A robot's face needs a clear front that hides the display when it is dark. Take the ear line at mid-width as datum, with depth counted outward from the seat.

The head has a recess shaped between an ellipse and a rectangle (a superellipse, with exponent 2.95 above datum and 3.3 below), 52.5 wide, reaching 24.25 up and 17.75 down. The narrow bezel round it stands 1.4 above the seat. Behind the seat is an opening of 42 x 24, centred 2 above datum, through which a colour display behind it shows a picture of 41 x 23. A hole of 5.6 in the seat, 20.2 above datum, is for the camera and must stay open; the rest of the seat is free for fixing. A camera ring, 3.6 across, must be held 20.2 above datum, and the camera looks through the ring, not through your part.

Expect fingers, cleaning cloths and a 30 N push on the middle. We want soft highlights and no sharp edge. The yearly number is 50,000.

Smoked polycarbonate does both jobs: it looks black over a dark display and passes a bright picture. It also survives knocks that would crack acrylic. But it scratches more easily under fingers and cloths, so its front gets a clear hard coat of 5 to 10 micrometres after moulding; the back stays bare for the adhesive. A polished mould gives the optical faces directly.

The outline is 52.2 x 41.7 mm, 0.17 mm inside the recess all round, and the back is flat for adhesive on the seat. The front is a very shallow dome of 450 mm radius, 2.5 mm thick at its highest point, so highlights move softly and the picture is hardly distorted. Its edge starts upright for 1 mm and then rounds over, so a finger slides from bezel to window. Left plain, the dome meets that rounding in a ridge, of about 35 degrees at the sides, which breaks the highlights. A radius of 0.5 mm therefore blends the two; 1 mm would run past the rounding into the upright edge at the lower corners.

Across the 24 mm opening, a strip as wide as it is long and 2.3 mm thick sees about 8.5 MPa under 30 N. A hole of 3.76 mm takes the camera ring with room for glue, so the tint does not darken the camera's view.

The part in build123d (millimetres):

```python
"""Face window, hard-coated on its front. z points out of the face, from the seat; the origin lies on the ear line."""

import math
from build123d import *

EAR_Z = 64
WINDOW = (26.1, 24.1, 17.6, 2.95, 3.3)
WINDOW_SEAT_Y = -17.6
WINDOW_CROWN_Y = -20.1
WINDOW_CROWN_Z = 67
WINDOW_CROWN_R = 450
WINDOW_EDGE = [(0.02, 1.0), (0.25, 1.5), (0.8, 1.9), (1.7, 2.2), (3.2, 2.55)]  # inset, height over the seat
CAMERA_Z = 84.2
RING_D = 3.6
BASE = (Align.CENTER, Align.CENTER, Align.MIN)


def oval(half, above, below, n_above, n_below, inset=0, count=48):
    """A face between an ellipse (n = 2) and a rectangle, widest on its x axis."""
    points = []
    for k in range(count):
        turn = 2 * math.pi * (k / count - 0.25)
        c, s = math.cos(turn), math.sin(turn)
        high, n = (above, n_above) if s > 0 else (below, n_below)
        r = (abs(c / (half - inset)) ** n + abs(s / (high - inset)) ** n) ** (-1 / n)
        points.append((r * c, r * s, 0))
    return Face(Wire([Edge.make_spline(points, periodic=True, parameters=list(range(count + 1)))]))


crown = WINDOW_SEAT_Y - WINDOW_CROWN_Y
with BuildPart() as window:
    loft([Pos(0, 0, z) * oval(*WINDOW, inset) for inset, z in WINDOW_EDGE])
    with Locations(Pos(0, WINDOW_CROWN_Z - EAR_Z, crown - WINDOW_CROWN_R) * Rot(0, 90, 0)):
        Sphere(WINDOW_CROWN_R, mode=Mode.INTERSECT)
    fillet(window.faces().filter_by(GeomType.SPHERE).edges(), 0.5)  # blends the dome into the rounded edge
    with BuildSketch():
        add(oval(*WINDOW, WINDOW_EDGE[0][0]))
    extrude(amount=WINDOW_EDGE[0][1])
    with Locations((0, CAMERA_Z - EAR_Z)):
        Cylinder(RING_D / 2 + 0.08, crown + 1, align=BASE, mode=Mode.SUBTRACT)

result = window.part
```
